We need the leg-side face of a robot's driven wheel. It closes the wheel and carries the large bearing on which that side runs. Forty a year.

Take the axle as the axis and the wheel's mid-plane as z = 0, with z toward the leg. The rim has a 156 mm bore, 178 mm outside diameter and an end face at z = 30. Eight M3 threads, 8 deep, lie on a 167 mm circle in that face. The sealed bearing is 75 × 95 × 10 mm and stands from z = 22 to 32. Its inner ring is already located by the axle. A fixed spacer of 80.6 mm diameter runs on from it to the leg, whose face is at z = 40. Inside the wheel, a fixed carrier of 100 mm diameter ends at z = 18.

The bearing passes up to 1,400 N radially. The outside is seen, gets wet from ward floors and is wiped.

Everything here is round about one axis, and the bearing seat must run true to the rim, so the disc is turned from 6061-T6. A 4 mm flange lies on the rim's end face. Behind it, a spigot 2 mm deep enters the 156 mm bore with 0.08 mm of play and takes the radial load off the screws.

The bearing seat is 95.03 mm in a sleeve with a 4.5 mm wall. A press fit would loosen with heat, since aluminium expands more than steel, so the ring is bonded. The seat leaves 0.3 mm of end room, so the outer ring settles where the inner ring puts it before the adhesive sets. A lip with an 88 mm bore covers the ring's edge and clears the 80.6 mm spacer by 3.7 mm all round.

The sleeve starts at z = 21, 3 mm clear of the carrier. Eight countersunk M3 holes keep the outer face flat, at z = 34 and 6 mm from the leg. The outside is painted grey.

The model, in CadQuery:

```python
"""Inner disc."""

import cadquery as cq

SLIP = 0.08
RETAIN, FLOAT = 0.03, 0.3  # the bearing's outer ring is bonded, since heat would loosen a press fit in aluminium: its play on the diameter, and its end room
LEAD = 0.5  # lead-in chamfer
CLEARANCE = {2: 2.4, 2.5: 2.9, 3: 3.4, 4: 4.5, 5: 5.5, 6: 6.6, 8: 9}
BEARINGS = {6801: (12, 21, 5), 6803: (17, 26, 5), 6805: (25, 37, 7), 6815: (75, 95, 10)}  # bore, outside, width
TREAD_W = 60
RIM_R = 89
RIM_BORE = 156
RIM_PCD = 167
DISC = 4

HALF = TREAD_W / 2
SPIGOT_R, DISC_FACE = (RIM_BORE - SLIP) / 2, HALF + DISC
WHEEL_BEARING_Z, WHEEL_SEAT = 22, (BEARINGS[6815][1] + RETAIN) / 2
INNER_DISC = [
    (WHEEL_SEAT, 21 + LEAD),
    (WHEEL_SEAT + LEAD, 21),
    (52 - LEAD, 21),
    (52, 21 + LEAD),
    (52, HALF - 2),
    (SPIGOT_R - LEAD, HALF - 2),
    (SPIGOT_R, HALF - 2 + LEAD),
    (SPIGOT_R, HALF),
    (RIM_R, HALF),
    (RIM_R, DISC_FACE - LEAD),
    (RIM_R - LEAD, DISC_FACE),
    (44 + LEAD, DISC_FACE),
    (44, DISC_FACE - LEAD),
    (44, WHEEL_BEARING_Z + 10 + FLOAT),
    (WHEEL_SEAT, WHEEL_BEARING_Z + 10 + FLOAT),
]


def make_inner_disc():
    return (
        cq.Workplane("XZ")
        .polyline(INNER_DISC)
        .close()
        .revolve(360, (0, 0), (0, 1))
        .copyWorkplane(cq.Workplane("XY", origin=(0, 0, DISC_FACE)))
        .polarArray(RIM_PCD / 2, 5, 360, 8)
        .cskHole(CLEARANCE[3], round(2.24 * 3 + 0.1, 1), 90)  # ISO 10642
    )


result = make_inner_disc()
```
